Sixty of these are needed a year, to hold a small upright sensor plate under the deck of a wafer turret.

- Datum: the left of two M3 threads in the floor of a pocket in the base; x right, y to the rear, z up.
- The second thread is at x 7.
- The pocket reaches from x −7 to 25 and back to y 25. It is open at the front, where the base ends at y −7.
- The sensor plate's front face is at y 17.5. It has M3 threads at x 11.5, z 13 and 26, and is 3 mm thick.
- The deck's underside is at z 42. It is notched above the floor screws, so a driver reaches them from above.
- Load: sensor, plate and lead, a few grams.

The floor screws and the plate's screws stand at right angles, so one bend in 2 mm sheet joins them. Laser-cut 5052 takes the 2 mm inside radius.

The foot lies on the pocket's floor and runs forward past the screws, which keeps them under the deck's notch. It is 15 mm wide at its front edge and widens to the right behind it, leaving at least 2.3 mm of metal outside each of its 3.4 mm holes.

The upright rises 30 mm and is 7 mm wide, enough for the 5.6 mm heads of the plate's screws. Its rear face is at y 17.5, flat against the plate. M3 × 5 screws then pass 2 mm of bracket and fill the plate's 3 mm of thread. Between foot and upright the outline narrows at a slant. All four holes are round clearance holes, so the sensor is placed by their play alone.

The part in FreeCAD (millimetres):

```python
"""Station bracket. The origin is on the turret's axis, in the top face of the base; the brief's datum is at (-12, -89, -5)."""

import math
import FreeCAD as App
import Part
from FreeCAD import Vector

DOWN = Vector(0, 0, -1)
BACK = Vector(0, 1, 0)
CLEARANCE = {2: 2.4, 2.5: 2.9, 3: 3.4, 4: 4.5, 5: 5.5, 6: 6.6}
BASE_POCKET_DEEP = 5
DECK_Z = (37, 50)
BRACKET_THICK = 2
STATION_PLATE_Y = (-71.5, -68.5)
STATION_FOOT = [(-16, -95.5), (-1, -95.5), (3, -84), (3, STATION_PLATE_Y[0]), (-4, STATION_PLATE_Y[0]), (-4, -79), (-16, -84)]
STATION_BEND = (STATION_PLATE_Y[0] - BRACKET_THICK / 2, BRACKET_THICK / 2 - BASE_POCKET_DEEP)
STATION_BRACKET = [(STATION_FOOT[0][1], STATION_BEND[1]), STATION_BEND, (STATION_BEND[0], 25)]
# diameter, length, way, seats
STATION_BRACKET_SCREWS = (3, 8, DOWN, [Vector(x, -89, BRACKET_THICK - BASE_POCKET_DEEP) for x in (-12, -5)])
STATION_PLATE_SCREWS = (3, 5, BACK, [Vector(-0.5, STATION_PLATE_Y[0] - BRACKET_THICK, z) for z in (8, 21)])


def prism(corners, span):
    """Extrudes corners, drawn in (x, y), over a span of z."""
    points = [Vector(x, y, span[0]) for x, y in corners]
    face = Part.Face(Part.makePolygon(points + points[:1]))
    return face.extrude(Vector(0, 0, span[1] - span[0]))


def folded(line, thick, x):
    """The section at x of a sheet bent up square round its middle line; the inside radius is one thickness."""
    (y0, z0), (y1, z1), (y2, z2) = line
    half = thick / 2
    # centre of the bend
    yc, zc = y1 - 1.5 * thick, z1 + 1.5 * thick
    inside = thick * math.sqrt(0.5)
    outside = 2 * thick * math.sqrt(0.5)

    a = Vector(x, y0, z0 - half)
    b = Vector(x, yc, z1 - half)
    c = Vector(x, y1 + half, zc)
    d = Vector(x, y2 + half, z2)
    e = Vector(x, y2 - half, z2)
    f = Vector(x, y1 - half, zc)
    g = Vector(x, yc, z1 + half)
    h = Vector(x, y0, z0 + half)
    edges = [
        Part.LineSegment(a, b),
        Part.Arc(b, Vector(x, yc + outside, zc - outside), c),
        Part.LineSegment(c, d),
        Part.LineSegment(d, e),
        Part.LineSegment(e, f),
        Part.Arc(f, Vector(x, yc + inside, zc - inside), g),
        Part.LineSegment(g, h),
        Part.LineSegment(h, a),
    ]
    return Part.Face(Part.Wire([edge.toShape() for edge in edges]))


def clear(shape, *sets):
    """Clearance holes."""
    holes = [
        Part.makeCylinder(CLEARANCE[d] / 2, length, seat, way)
        for d, length, way, seats in sets
        for seat in seats
    ]
    return shape.cut(holes)


section = folded(STATION_BRACKET, BRACKET_THICK, STATION_FOOT[0][0])
bracket = section.extrude(Vector(STATION_FOOT[2][0] - STATION_FOOT[0][0], 0, 0))
bracket = bracket.common(prism(STATION_FOOT, (-BASE_POCKET_DEEP, DECK_Z[0])))
bracket = clear(bracket, STATION_BRACKET_SCREWS, STATION_PLATE_SCREWS)

result = bracket.removeSplitter()
Part.show(result)
```
